- Keeps a barrier's motor, clutch and circuit board dry to IP67, -25 to 50 °C.
- Datum: an 8 mm hole in the 2.5 mm base plate, at the plate's top. x right, y rear, z up.
- Shaft: 16 mm, along x at y 47.5, z 33.5, through two 16 x 24 x 7 lip seals.
- Motor studs, 10 mm wide and high, with 11 x 2 O-rings: (-4, -15.5), (9, -32.5), (-4, -49.5).
- 3.5 x 12 screws from below: (44, 67), (44, -70), (-47, 71), (2, -70).
- Board, underside z 10, 2.9 mm screws: (-48.5, 10.5), (-17.5, 21.5), (-48.5, -66), (-17.5, -66).
- Front wall: M12 gland at x -33, z 24; M12 vent at x -11, z 18.
- Lid: underside z 54.5, lip 111.6 x 158.6, gasket squeezed from 4 to 2.5 mm, screws at x ±65.5, y -72, -1, 70.
- Contents: 105 x 149 mm.
- 20,000 a year.

So many seats in one watertight piece call for an injection moulding, in ABS with 2.5 mm walls and 1 degree of draft. The mouth is 112 x 159 mm, which takes the lid's lip with 0.2 mm all round.

Each opening gets its own seal:
- The rim has a flange 5 mm wide for the gasket. Six screw bosses stand 2.5 mm above it, so they set the squeeze, and the screws stay outside the seal.
- Rings on both side walls hold the lip seals in 24 mm bores, which slides form.
- The four feet are blind, with 2 mm of plastic over each screw hole.
- Sleeves round the motor's studs end 0.1 mm below the studs' tops, so the motor is clamped on steel. A 1.5 mm deep recess under each squeezes its O-ring.

Four posts carry the board 7.5 mm above the floor. The plastic enters at the floor's centre, and the stub left there stands in the base plate's 8 mm hole.

CAD program (CadQuery, mm):

```python
"""Drive box."""

import math
import cadquery as cq


def tan(angle):
    return math.tan(math.radians(angle))


AXIS_Z = 36
BASE_T = 2.5
SHAFT_D = 16
STUD = (10, 10)
MOUNT_POSTS = [(42, -63), (55, -80), (42, -97)]
SLEEVE = (15.5, 11, STUD[1] - 0.1)
COLLAR = (19.5, 4)
O_SEAT = (16, 1.5)
POST_Z = 12.5
BOARD_X = 13
BOARD_POSTS = [(-15.5, -37), (15.5, -26), (-15.5, -113.5), (15.5, -113.5)]  # all clear of the shaft, so that the board comes out from under it
WALL, DRAFT, BOX_R, FLANGE_W, PILOT, EAR_L, ROOT_R = 2.5, 1, 4, 5, 2.9, 11.5, 0.7
GASKET_GAP = 2.5
FOOT_D = 8
FOOT_H = 14.6
POST_HOLE = 8.6
DRIVE = dict(x=46, y=-47.5, w=112, l=159, h=52, ears=(-72, -1, 70), boss=8, hole=PILOT, feet=[(44, 67), (44, -70), (-47, 71), (2, -70)])
SEAL = (24, 7)
SEAL_BACK = 1.5
GLAND_HOLE = 12.4
DRIVE_GLAND = (-33, 24)
DRIVE_VENT = (-11, 18)  # an M12 x 1.5 membrane vent low on the drive box's front wall, fixed like the glands
RIB_T = 1.5


def placed(shape, points, z=0, facing=1):
    """Copies of a solid that stand on a level, or hang from it if facing is -1."""
    turn = 0 if facing > 0 else 180
    return cq.Workplane("XY").newObject(
        [shape.moved(cq.Location((x, y, z), (1, 0, 0), turn)) for x, y in points]
    )


def box_plan(box, grow=0):
    """The mouth of a box, grown all round."""
    return cq.Sketch().rect(box["w"] + 2 * grow, box["l"] + 2 * grow).vertices().fillet(BOX_R + grow)


def ear_span(box):
    return box["w"] + 2 * FLANGE_W + box["boss"] + 1


def ears(box):
    return [(side * ear_span(box) / 2, y) for side in (-1, 1) for y in box["ears"]]


def flange(box):
    return (
        cq.Workplane("XY", origin=(0, 0, box["h"] - WALL))
        .placeSketch(box_plan(box, FLANGE_W))
        .extrude(WALL)
        .pushPoints([(0, y) for y in box["ears"]])
        .slot2D(ear_span(box) + box["boss"] + 1, box["boss"] + 1)
        .extrude(WALL)
    )


def box_room(box, grow=0):
    """The drafted room in a box; grown by the wall, its outside."""
    mouth = cq.Plane(origin=(0, 0, box["h"]), xDir=(1, 0, 0), normal=(0, 0, -1))
    return (
        cq.Workplane(mouth)
        .placeSketch(box_plan(box, grow))
        .extrude(box["h"] - WALL + grow, taper=DRAFT)
        .faces("<Z")
        .edges()
        .fillet(1 + grow)
    )


def boss(d, height, draft=DRAFT):
    return cq.Solid.makeCone(d / 2, d / 2 - height * tan(draft), height)


def pilot(d, depth):
    """A cored hole for a screw or an insert."""
    return boss(d, depth, 0.6)


def rib(thick, height, length, draft=DRAFT, top_r=0.6):
    """A rib along X that stands on z = 0, with a rounded top."""
    root = thick / 2 + height * tan(draft)
    section = (
        cq.Sketch()
        .polygon([(-root, 0), (root, 0), (thick / 2, height), (-thick / 2, height), (-root, 0)])
        .vertices(">Y")
        .fillet(top_r)
    )
    return cq.Workplane("YZ", origin=(-length / 2, 0, 0)).placeSketch(section).extrude(length).val()


def pan(box):
    """A shell with its sealing flange; a boss and a web stiffen each ear."""
    under = box["h"] - WALL
    depth = EAR_L - WALL - GASKET_GAP
    return (
        box_room(box, WALL)
        .union(flange(box))
        .union(placed(boss(box["boss"], depth), ears(box), under, -1))
        .union(placed(rib(RIB_T, depth - 0.5, ear_span(box)), [(0, y) for y in box["ears"]], under, -1))
        .cut(box_room(box))
    )


def tub(box):
    """A box with the bosses that set the gasket's squeeze, and blind feet for screws from below."""
    return (
        pan(box)
        .union(placed(boss(box["boss"], GASKET_GAP), ears(box), box["h"]))
        .cut(placed(pilot(box["hole"], EAR_L), ears(box), box["h"] + GASKET_GAP, -1))
        .union(placed(boss(FOOT_D, FOOT_H - BASE_T), box["feet"]))
        .cut(placed(pilot(PILOT, FOOT_H - BASE_T - 2), box["feet"]))
    )


def seal_seats():
    """On each side wall of the drive box, at the seal's back; Z points outward."""
    return [
        cq.Plane(
            origin=(side * (DRIVE["w"] / 2 + SEAL_BACK), -DRIVE["y"], AXIS_Z - BASE_T),
            xDir=(0, 1, 0),
            normal=(side, 0, 0),
        )
        for side in (-1, 1)
    ]


def at_studs(shape):
    return placed(shape, [(x - DRIVE["x"], y - DRIVE["y"]) for x, y in MOUNT_POSTS])


box = tub(DRIVE)

for seat in seal_seats():
    box = (
        box.union(cq.Workplane(obj=boss(SEAL[0] + 2 * WALL, SEAL[1]).moved(cq.Location(seat))))
        .cut(cq.Workplane(seat).circle(SEAL[0] / 2).extrude(SEAL[1]))
        .cut(cq.Workplane(seat).circle(SHAFT_D / 2 + 1).extrude(WALL, both=True))
    )

board_posts = [(BOARD_X + x - DRIVE["x"], y - DRIVE["y"]) for x, y in BOARD_POSTS]
box = (
    box.union(placed(boss(7, POST_Z - BASE_T - WALL), board_posts, WALL))
    .cut(placed(pilot(2.4, POST_HOLE), board_posts, POST_Z - BASE_T, -1))
    .union(at_studs(boss(*SLEEVE[::2])))
    .union(at_studs(boss(*COLLAR)))
    .cut(at_studs(pilot(*SLEEVE[1:])))
    .cut(at_studs(boss(*O_SEAT)))
)

floor = box.faces("|Z").filter(lambda face: abs(face.Center().z - WALL) < 0.01).val()
box = box.newObject([edge for wire in floor.innerWires() for edge in wire.Edges()]).fillet(ROOT_R)

ports = (
    cq.Workplane("XZ", origin=(0, -DRIVE["l"] / 2, 0))
    .pushPoints([DRIVE_GLAND, DRIVE_VENT])
    .circle(GLAND_HOLE / 2)
    .extrude(2 * WALL, both=True)
)

result = box.cut(ports)
```
